The dust bin of a robot vacuum needs a lid that the user opens to empty it. The user also lifts the full bin, up to 0.5 kg, out of the robot by this lid.

Take the bin's top edge as height zero, and x from its middle. The mouth is 149 mm wide outside, 65 mm deep in the middle and 52 mm at the ends, with 1.8 mm walls. A filter, 10 mm thick, stands across the bin from x 38 to 48; its top lies at −1.9 mm and must be held down. A rubber ring seals the lid inside the wall and needs a 1.2 mm gap to sit in.

At each end, 26 mm ahead of its rear edge, the bin has a lug 8.5 mm wide, standing 0.9 mm out, with its underside at −11 mm. Beside the lugs there is 2.9 mm of room from the bin's wall, 19 mm wide and down to −17 mm. Above, 3.8 mm is free. The user should see the dust level.

With only 3.8 mm above the bin, a handle has no room, so the grip goes inward. Two wells, 18 × 26 mm and 12 mm deep, leave an 8 mm bar between them to pinch.

Clear polycarbonate shows the dust and is tough enough for snap catches; it is injection moulded. The plate is 1.8 mm thick. Under it a rim, 2.2 mm deep, stands back from the bin's wall and backs the seal. Two ribs press the filter down by 0.3 mm.

A loop at each end snaps under the bin's lug. It is 17 mm wide and 1.8 mm thick, and bends out by 0.8 mm over an 11 mm length. That strains it by 1.5 × 1.8 × 0.8 / 11² = 1.8%, acceptable for polycarbonate with a rounded root, but worth testing over many openings. A ramp at the tip leads it on.

The inner corner at the loop's root has a 0.5 mm radius, since a sharp one could crack there. The loops stand 0.5 mm off the bin's wall, since a gap of 0.03 mm would be less than mouldings of this length vary; 0.6 mm of the room beside them is left. So far out, a plain loop would hardly reach under the 0.9 mm lug, so a nose in its middle, 8.4 mm wide, reaches 0.5 mm back in. The bin's wall leans inward below, and the nose clears it by 0.25 mm; if it does touch, the loop only bends a little.

The loops' windows are open to the top, so the upper mould half reaches down through them and no slides are needed.

The part in FreeCAD (millimetres):

```python
"""Bin lid. The bin's top edge, height zero in the brief, lies at z = 83 here; the bin's front faces -y."""

import math
import FreeCAD as App
import Part
from FreeCAD import Vector

SIDES = (1, -1)  # left and right
DRAFT = 0.6
SHUT_OFF = 4
COVE = 0.9  # the radius of inside corners
BAY_Y = -87.6
BAY_TOP = 38.2
BIN_X, BIN_REAR, BIN_FRONT, BIN_TOP, FILTER_X, FILTER_T = 74, -54.6, -119.5, 83, 38, 10
BIN_WALL = 1.8
PLUG_H = 2.2
SEAL_GAP = 1.2
FINGER_WELL = (18, 26, 12)
BIN_LATCH_Y = -80
BIN_LATCH_W = 17
BIN_LATCH_Z = 72


def both(points):
    """The points on the left, then their twins on the right."""
    return [(side * p[0], *p[1:]) for side in SIDES for p in points]


def outline(*corners):
    """The corners of a convex polygon, counterclockwise; a third number rounds that corner."""
    if sum(a[0] * b[1] - a[1] * b[0] for a, b in zip(corners, corners[1:] + corners[:1])) < 0:
        corners = corners[::-1]
    return [(c[0], c[1], c[2] if len(c) > 2 else 0) for c in corners]


def wire(corners, z):
    """The outline drawn at height z."""
    points, runs = [Vector(x, y, z) for x, y, r in corners], []
    for k, (x, y, r) in enumerate(corners):
        here = points[k]
        if r:
            back = (points[k - 1] - here).normalize()
            on = (points[(k + 1) % len(points)] - here).normalize()
            half = back.getAngle(on) / 2
            leg, sag = r / math.tan(half), r / math.sin(half) - r
            runs.append([here + back * leg, here + (back + on).normalize() * sag, here + on * leg])
        else:
            runs.append([here])
    edges = []
    for run, following in zip(runs, runs[1:] + runs[:1]):
        if len(run) > 1:
            edges.append(Part.Arc(*run).toShape())
        if (following[0] - run[-1]).Length > 1e-6:
            edges.append(Part.LineSegment(run[-1], following[0]).toShape())
    return Part.Wire(edges)


def slab(x0, x1, y0, y1, r=0):
    return outline((x0, y0, r), (x1, y0, r), (x1, y1, r), (x0, y1, r))


def tile(w, h, r=0, at=(0, 0)):
    return slab(at[0] - w / 2, at[0] + w / 2, at[1] - h / 2, at[1] + h / 2, r)


def grown(corners, by):
    """The outline with every side moved outwards."""
    moved = []
    for k, (x, y, r) in enumerate(corners):
        before, after = corners[k - 1], corners[(k + 1) % len(corners)]
        u = Vector(x - before[0], y - before[1], 0).normalize()
        v = Vector(after[0] - x, after[1] - y, 0).normalize()
        reach = by / (1 + u.dot(v))
        moved.append((x + (u.y + v.y) * reach, y - (u.x + v.x) * reach, r + by if r else 0))
    return moved


def drafted(corners, z0, z1, draft=DRAFT):
    """The outline drawn from z0 to z1, narrowing on the way."""
    if not draft:
        return Part.Face(wire(corners, z0)).extrude(Vector(0, 0, z1 - z0))
    inset = abs(z1 - z0) * math.tan(math.radians(draft))
    return Part.makeLoft([wire(corners, z0), wire(grown(corners, -inset), z1)], True, True)


def rounded(corners, z0, z1, radius, draft=DRAFT):
    """The outline drawn from z0 to z1, with its far edge rounded."""
    solid = drafted(corners, z0, z1, draft)
    return solid.makeFillet(radius, [e for e in solid.Edges if abs(e.CenterOfMass.z - z1) < 0.01])


def across_latch(corners):
    """An outline in x and z, drawn along y past both ends of the latch."""
    solid = drafted(corners, -BIN_LATCH_Y - BIN_LATCH_W, -BIN_LATCH_Y + BIN_LATCH_W, 0)
    return solid.rotated(Vector(0, 0, 0), Vector(1, 0, 0), 90)


def fence(corners, z0, z1, thick):
    """A wall along the outline, drafted on both sides."""
    return drafted(corners, z0, z1).cut(drafted(grown(corners, -thick), z1, z0))


def flare(height):
    """What draft adds to a diameter over that height."""
    return 2 * abs(height) * math.tan(math.radians(DRAFT))


def bin_plan(grow=0.0):
    x, rear, front = BIN_X + grow, BIN_REAR + grow, BIN_FRONT - grow
    return outline((x, rear, 4 + grow), (-x, rear, 4 + grow), (-x, front + 14, 8 + grow), (0, front - 2, 120), (x, front + 14, 8 + grow))


def rib(start, end, thick=2.4):
    return slab(start[0] - thick / 2, end[0] + thick / 2, start[1] - thick / 2, end[1] + thick / 2)


BIN_FLARE = flare(BIN_TOP - BAY_TOP) / 2
BIN_MOUTH = BIN_FLARE - BIN_WALL


def latch_windows():
    return [drafted(tile(5, BIN_LATCH_W - 6.3, 0, p), BIN_TOP + BIN_WALL, BIN_LATCH_Z - 0.1, SHUT_OFF) for p in both([(BIN_X + 1.9, BIN_LATCH_Y)])]


(wide, long, deep), top, plug = FINGER_WELL, BIN_TOP + BIN_WALL, BIN_MOUTH - SEAL_GAP
wells = both([(wide / 2 + 4, BAY_Y)])

lid = drafted(bin_plan(BIN_FLARE), BIN_TOP, top)
lid = lid.fuse(fence(bin_plan(plug), BIN_TOP, BIN_TOP - PLUG_H, 1.2)).removeSplitter()
for x in (FILTER_X + 1, FILTER_X + FILTER_T - 1):  # these press on the filter's top
    bar = drafted(rib((x, BIN_FRONT), (x, BIN_REAR), 1.2), BIN_TOP, BIN_TOP - PLUG_H)
    lid = lid.fuse(bar.common(drafted(bin_plan(plug - 0.6), BAY_TOP, BIN_TOP, 0))).removeSplitter()

# finger wells
for p in wells:
    lid = lid.fuse(rounded(tile(wide + 2 * BIN_WALL, long + 2 * BIN_WALL, 6 + BIN_WALL, p), BIN_TOP, BIN_TOP - deep, COVE + BIN_WALL, 2))
lid = lid.removeSplitter()
roots = [
    e for e in lid.Edges
    if abs(e.CenterOfMass.z - BIN_TOP) < 0.01
    and abs(e.CenterOfMass.x) < wide + 4 + 2 * BIN_WALL
    and abs(e.CenterOfMass.y - BAY_Y) < long / 2 + 2 * BIN_WALL
]
lid = lid.makeFillet(COVE, roots)
for p in wells:
    lid = lid.cut(rounded(tile(wide, long, 6, p), top, top - deep, COVE, 2))

inner, nose, tip = BIN_X + 1, BIN_X + 0.6, BIN_LATCH_Z - 4
for side in SIDES:  # the loops stand off the bin's wall; a nose on each catches the lug, with a ramp that rides over it
    lid = lid.fuse(drafted(slab(side * (BIN_X - 1), side * (inner + BIN_WALL), BIN_LATCH_Y - BIN_LATCH_W / 2, BIN_LATCH_Y + BIN_LATCH_W / 2), BIN_TOP, top)).removeSplitter()
    lid = lid.fuse(drafted(slab(side * BIN_X, side * (inner + BIN_WALL), BIN_LATCH_Y - BIN_LATCH_W / 2, BIN_LATCH_Y + BIN_LATCH_W / 2), BIN_TOP, tip)).removeSplitter()
    gap = outline((side * (BIN_X - 1), BIN_TOP), (side * inner, BIN_TOP, 0.5), (side * (inner + 0.2), tip - 1), (side * (BIN_X - 1), tip - 1))  # rounds the root, where the loop bends
    lid = lid.cut(across_latch(gap)).removeSplitter()
    lid = lid.fuse(drafted(slab(side * nose, side * (inner + 1), BIN_LATCH_Y - 4.2, BIN_LATCH_Y + 4.2), BIN_LATCH_Z, tip)).removeSplitter()  # narrower than the window, which trims its top
    ramp = outline((side * nose, tip + 2.4), (side * nose, tip), (side * (nose + 1), tip))
    lid = lid.cut(across_latch(ramp)).removeSplitter()
for window in latch_windows():
    lid = lid.cut(window)

result = lid.removeSplitter()
Part.show(result)
```
